The robot arm leaves assembly as one unit and is then screwed to the bench from above. It needs a plate under its foot to make that possible. Datum: the arm's upright axis on the foot's underside.

- Foot: four M10 threads on a 156 circle at 45 degrees, open downward; two holes for 6 mm pins at (0, ±82), 11 deep.
- The base motor hangs 11 mm below the foot. With its plugs and leads it needs a clear circle of 85 mm.
- Bench: a flat plate, 280 square, with M8 threads at (±91, ±91).
- A skirt of 240 mm diameter turns above. The bench screws must be driven straight down past it.

A collision tilts the foot with 400 N m. Nothing may project below. 300 a year.

The plate is screwed to the foot from below and to the bench from above, so the M10 heads have to vanish inside it. A head is 10 mm high. I sink it 10.5 mm and leave 4.5 mm under it, which makes the plate 15 mm thick.

Tilted over a diagonal, one M10 screw takes 400 / 0.156 = 2.6 kN. Under its 16 mm head that shears 4.5 mm of metal at 11 MPa, so aluminium is enough.

A 96 mm hole clears the motor, whose end stays 4 mm above the underside. The outline is 204 mm square, and the M8 heads pass the skirt by 2 mm. Two press-fit holes take the pins that locate the foot.

Outline and well are laser-cut. The plate is then faced, drilled and reamed, tumbled and anodised black.

The model, in build123d:

```python
"""Mounting plate."""

import math
from build123d import *

CUT = Mode.SUBTRACT
WAY = {"x": Vector(1, 0, 0), "y": Vector(0, 1, 0), "z": Vector(0, 0, 1)}
CENTRE = [(0, 0)]
DRAFT = 1.2  # of castings and mouldings, degrees
LEAN = math.tan(math.radians(DRAFT))
CLEAR = {3: 3.4, 4: 4.5, 5: 5.5, 6: 6.6, 8: 9, 10: 11}  # ISO 273, medium
COUNTERBORE = {3: 6.5, 4: 8, 5: 10, 6: 11, 8: 15, 10: 18}


def plane(axis, at):
    return {"x": Plane.YZ.offset(at), "y": Plane.XZ.offset(-at), "z": Plane.XY.offset(at)}[axis]


def spot(axis, at, point=(0, 0)):
    return plane(axis, at).from_local_coords(point)


def polar(diameter, count, start=0.0, centre=(0, 0)):
    turns = [math.radians(start + 360 * k / count) for k in range(count)]
    return [(centre[0] + diameter / 2 * math.cos(t), centre[1] + diameter / 2 * math.sin(t)) for t in turns]


def grid(us, vs):
    return [(u, v) for u in us for v in vs]


def both(size):
    return -size, size


def outline(corners):
    """A polygon; a third number at a corner is its radius."""
    with BuildSketch() as shape:
        Polygon(*[c[:2] for c in corners], align=None)
        for u, v, radius in (c for c in corners if len(c) == 3):
            fillet(shape.vertices().sort_by_distance((u, v, 0))[0], radius)
    return shape.sketch


def oblong(u0, u1, v0, v1, radius=0.0):
    with BuildSketch() as shape:
        with Locations(((u0 + u1) / 2, (v0 + v1) / 2)):
            if radius:
                RectangleRounded(abs(u1 - u0), abs(v1 - v0), radius)
            else:
                Rectangle(abs(u1 - u0), abs(v1 - v0))
    return shape.sketch


def slab(sketch, axis, start, end, mode=Mode.ADD):
    return extrude(plane(axis, start) * sketch, abs(end - start), dir=WAY[axis] * (end - start), mode=mode)


def turned(axis, profile, points=CENTRE, mode=Mode.ADD):
    """Revolves a profile of (diameter, place along the axis) about each of the points."""
    section = Plane.XZ * outline([(p[0] / 2, *p[1:]) for p in profile])
    solid = Solid.revolve(section.face(), 360, Axis.Z)
    return add([Location(Plane(spot(axis, 0, p), plane(axis, 0).x_dir, WAY[axis])) * solid for p in points], mode=mode)


def rods(diameter, axis, start, end, points=CENTRE, mode=Mode.ADD, draft=False):
    tip = diameter + 2 * LEAN * abs(end - start) * -draft
    return turned(axis, [(0, start), (diameter, start), (tip, end), (0, end)], points, mode)


def holes(diameter, axis, start, end, points=CENTRE):
    return rods(diameter, axis, start, end, points, CUT)


def counterbored(size, axis, face, floor, end, points):
    return turned(axis, [(0, face), (COUNTERBORE[size], face), (COUNTERBORE[size], floor), (CLEAR[size], floor), (CLEAR[size], end), (0, end)], points, CUT)


DOWEL_GRIP = 0.03
MOUNT = 204
MOUNT_THICK = 15
MOUNT_BOLTS = grid(both(91), both(91))
MOTOR_WELL = 96
FOOT_BOLTS, FOOT_PINS, FOOT_HEADS = polar(156, 4, 45), grid([0], both(82)), -4.5  # four M10 and two pins of 6

with BuildPart() as plate:
    slab(oblong(*both(MOUNT / 2), *both(MOUNT / 2), 12), "z", -MOUNT_THICK, 0)
    holes(MOTOR_WELL, "z", -MOUNT_THICK, 0)
    holes(CLEAR[8], "z", -MOUNT_THICK, 0, MOUNT_BOLTS)
    counterbored(10, "z", -MOUNT_THICK, FOOT_HEADS, 0, FOOT_BOLTS)
    holes(6 - DOWEL_GRIP, "z", -MOUNT_THICK, 0, FOOT_PINS)

result = plate.part
```
